This is the fixed housing of a camera turret's vertical axis. It holds the lower bearing and the motor's stator in line, and hangs the turret from a plate. Heights are above the centre of the camera ball.

- Lower bearing: 42 outside, 7 wide, from height 88.
- Stator: 50 outside, stack from 101 to 115, windings 46.8 across and 4 beyond each end; 0.42 N m, 0.75 peak. Its leads leave sideways below the stack.
- A cap with the upper bearing, whose middle is at height 127.5, sits on top at 122, centred by a 49.98 spigot 2 long; four M3 screws on a 60 circle.
- The mounting plate lies on the same top face; four M3 screws on a 75 circle.
- The turret is put in from below through an 84 hole.
- The rotating shaft's flange, radius 26, ends at height 83; the heads of its four screws stand up to 86.
- Load: 120 N in any direction at the ball's centre.

One per aircraft, 60 aircraft a year.

Alignment is what this part is for, and round seats on one axis are lathe work. I turn it from 6061-T6 in two set-ups. For the second it is clocked true on the first seat, within 0.02 mm; otherwise the lower bearing would be out of line with the rest. Aluminium also leads the motor's heat away.

From below, the bearing's seat is 42.03 mm and 7 deep, against a 1 mm shoulder. From above, a 50.05 mm bore takes the stator and, at its mouth, the cap's spigot. One bore for both keeps the upper bearing concentric with the motor. The slight play in the seats is filled with retaining compound, so nothing is pressed out of round. Between the seats a 48 mm recess clears the lower windings, and a 3.5 mm hole lets out the leads.

The body is 54 mm outside, a 2 mm wall round the stator. The flange is 82 mm, so it passes the 84 mm hole, and 6 mm thick for two diameters of M3 thread.

With bearings about 36 mm apart, 120 N at the ball puts 425 N on the lower one. The seats are masked when the rest is anodised.

CAD program (FreeCAD, mm):

```python
"""Pan housing."""

import math
import FreeCAD as App
import Part
from FreeCAD import Vector

PAN_HOUSING = [(21.015, 88), (27, 88), (27, 116), (41, 116), (41, 122), (25.025, 122), (25.025, 101), (24, 101), (24, 96), (19.5, 96), (19.5, 95), (21.015, 95)]  # the bearing and the stator sit in retaining compound
LEAD_HOLE = 3.5
LEAD_Z = 98.5
CAP_PCD = 60
HOUSING_PCD = 75
Y = Vector(0, 1, 0)
Z = Vector(0, 0, 1)


def rods(d, starts, way, length):
    return [Part.makeCylinder(d / 2, length, Vector(*start), way) for start in starts]


def circle_of(pcd, count, start=45):
    turns = [math.radians(start + 360 * k / count) for k in range(count)]
    return [(pcd / 2 * math.cos(a), pcd / 2 * math.sin(a)) for a in turns]


def turned(profile, lead=0.0):
    """A piece turned about z from (radius, z) corners; lead chamfers its outside corners."""
    points = [Vector(r, 0, z) for r, z in broken(profile, lead)]
    face = Part.Face(Part.makePolygon(points + points[:1]))
    return face.revolve(Vector(0, 0, 0), Z, 360)


def broken(profile, lead):
    """An anticlockwise profile with its square outside corners chamfered."""
    points, out = [Vector(*c, 0) for c in profile], []
    for k, p in enumerate(points):
        a, b = p - points[k - 1], points[(k + 1) % len(points)] - p
        shortest = min(a.Length, b.Length)
        a.normalize()
        b.normalize()
        square = lead and a.cross(b).z > 0.99 and shortest > 2.1 * lead
        out += [p - a * lead, p + b * lead] if square else [p]
    return [(p.x, p.y) for p in out]


def drilled(piece, *patterns):
    """A turned piece with circles of holes along its axis: (diameter, spots)."""
    for d, spots in patterns:
        piece = piece.cut(rods(d, [(x, y, 0) for x, y in spots], Z, 200))
    return piece


CAP_SCREWS = circle_of(CAP_PCD, 4)
HOUSING_SCREWS = circle_of(HOUSING_PCD, 4, 0)
LEAD = 0.3

part = drilled(turned(PAN_HOUSING, LEAD), (3, CAP_SCREWS + HOUSING_SCREWS))
part = part.cut(rods(LEAD_HOLE, [(0, 0, LEAD_Z)], -Y, 30))  # the motor's leads

result = part.removeSplitter()
Part.show(result)
```
